- A hand-set slide that throttles the air drawn from a housing up into a settling box.
- Datum: centre of the opening in the housing's flat roof; y is the direction of sliding.
- Opening: 340 mm wide, y ±335.
- The slide lies on the roof and passes the box's side wall (y 351 to 355) through a gap 358 mm wide and 5 mm high.
- M8 thread in the roof at y 385, on the centreline, for holding the setting.
- Adjustable from fully open down to 150 mm open, never less, so that extraction can't be shut off.
- Air pressure below it is up to 1 kPa higher than above.
- Dusty; set at start-up, then seldom moved.
- 40 a year.

The gap sets the section: 356 mm wide and 4 mm thick leaves 1 mm each way, and covers the opening with 8 mm to spare at both sides. It is S235 sheet, laser-cut, folded once and painted. The outer end is turned up 45 mm as a handle.

One slot, 9 mm wide along the middle, does two jobs. An M8 bolt through it clamps the setting, and its ends are the stops. The bolt can travel 520 mm, from 670 mm open to 150. With 620 mm of length, the handle stays outside the bolt even at the least opening.

The weak point is the free inner edge. At the least opening it reaches 536 mm into the box, and the air lifts it. Less its own weight, 0.7 kPa remains, which bends it up by about 6 mm at 37 MPa. Play in the gap can add up to 8 mm: the slide tilts on the roof about the start of its fold, 74 mm outside the wall's inner face and 610 mm from the free edge, so 1 mm of play becomes 610 / 74 = 8 mm. Some air slips past, so the setting is made by measured air flow with the fans running.

The model, in build123d:

```python
"""Damper. It slides on the roof, under the box's far side; a bolt in its slot clamps it. Its inner edge is y = 0"""

from math import atan2, cos, degrees, dist, radians, sin, tan
from build123d import *

CLEAR = {6: 6.6, 8: 9, 10: 11, 12: 13.5, 16: 17.5, 20: 22}  # ISO 273 clearance holes
BOX_DEPTH = 355
BOX_FOOT_HALF = 190
THROAT = (BOX_FOOT_HALF - 20, BOX_DEPTH - 20)
DAMPER_LEAST = 150
DAMPER_HALF, DAMPER_L, DAMPER_T, DAMPER_GRIP, DAMPER_BOLT = 178, 620, 4, 45, (0, BOX_DEPTH + 30)
CUT = Mode.SUBTRACT
WAYS = {"X": (1, 0, 0), "Y": (0, 1, 0), "Z": (0, 0, 1)}


def across(axis, at):
    """The sketch plane square to an axis; its coordinates are (y, z), (x, z) or (x, y)."""
    return {"X": Plane.YZ.offset(at), "Y": Plane.XZ.offset(-at), "Z": Plane.XY.offset(at)}[axis]


def radial(r, angle, about=(0, 0)):
    return about[0] + r * cos(radians(angle)), about[1] + r * sin(radians(angle))


def heading(a, b):
    return degrees(atan2(b[1] - a[1], b[0] - a[0]))


def rectangle(u0, u1, v0, v1, r=0):
    return [(u0, v0, r), (u1, v0, r), (u1, v1, r), (u0, v1, r)]


def outline(plane, corners):
    """A sketch through corners (u, v) or (u, v, radius)."""
    ends = []
    for before, p, after in zip([corners[-1], *corners], corners, [*corners[1:], corners[0]]):
        r = p[2] if len(p) > 2 else 0
        turn = (heading(p, after) - heading(before, p) + 180) % 360 - 180
        reach, rise = r * tan(radians(abs(turn) / 2)), r / cos(radians(turn / 2)) - r
        inward = heading(before, p) + turn / 2 + (90 if turn > 0 else -90)
        ends.append((radial(reach, heading(p, before), p), radial(rise, inward, p), radial(reach, heading(p, after), p)))
    with BuildSketch(plane) as sketch:
        with BuildLine():
            for (a, middle, b), following in zip(ends, [*ends[1:], ends[0]]):
                if dist(a, b) > 1e-6:
                    ThreePointArc(a, middle, b)
                if dist(b, following[0]) > 1e-6:
                    Line(b, following[0])
        make_face()
    return sketch.sketch


def prism(axis, corners, a, b, mode=Mode.ADD):
    extrude(outline(across(axis, a), corners), amount=b - a, dir=WAYS[axis], mode=mode)


def sheet_section(line, t):
    """Bent sheet of thickness t on the left of a line; a corner's third figure is its inside radius, 1.5 t if left out."""
    near, far = [line[0]], [radial(t, heading(*line[:2]) + 90, line[0])]
    for before, p, after in zip(line, line[1:], line[2:]):
        r = p[2] if len(p) > 2 else 1.5 * t
        turn = (heading(p, after) - heading(before, p) + 180) % 360 - 180
        near.append((*p[:2], r + t * (turn > 0)))
        far.append((*radial(t / cos(radians(turn / 2)), heading(before, p) + turn / 2 + 90, p), r + t * (turn < 0)))
    return [*near, line[-1], radial(t, heading(*line[-2:]) + 90, line[-1]), *far[::-1]]


def folded(axis, line, t, a, b):
    prism(axis, sheet_section(line, t), a, b)


r, first = CLEAR[8] / 2, DAMPER_BOLT[1] - THROAT[1]
with BuildPart() as part:
    folded("X", [(0, 0), (DAMPER_L, 0), (DAMPER_L, DAMPER_GRIP)], DAMPER_T, -DAMPER_HALF, DAMPER_HALF)
    prism("Z", rectangle(-r, r, first - r, first + 2 * THROAT[1] - DAMPER_LEAST + r, r), 0, DAMPER_T, CUT)

result = part.part
```
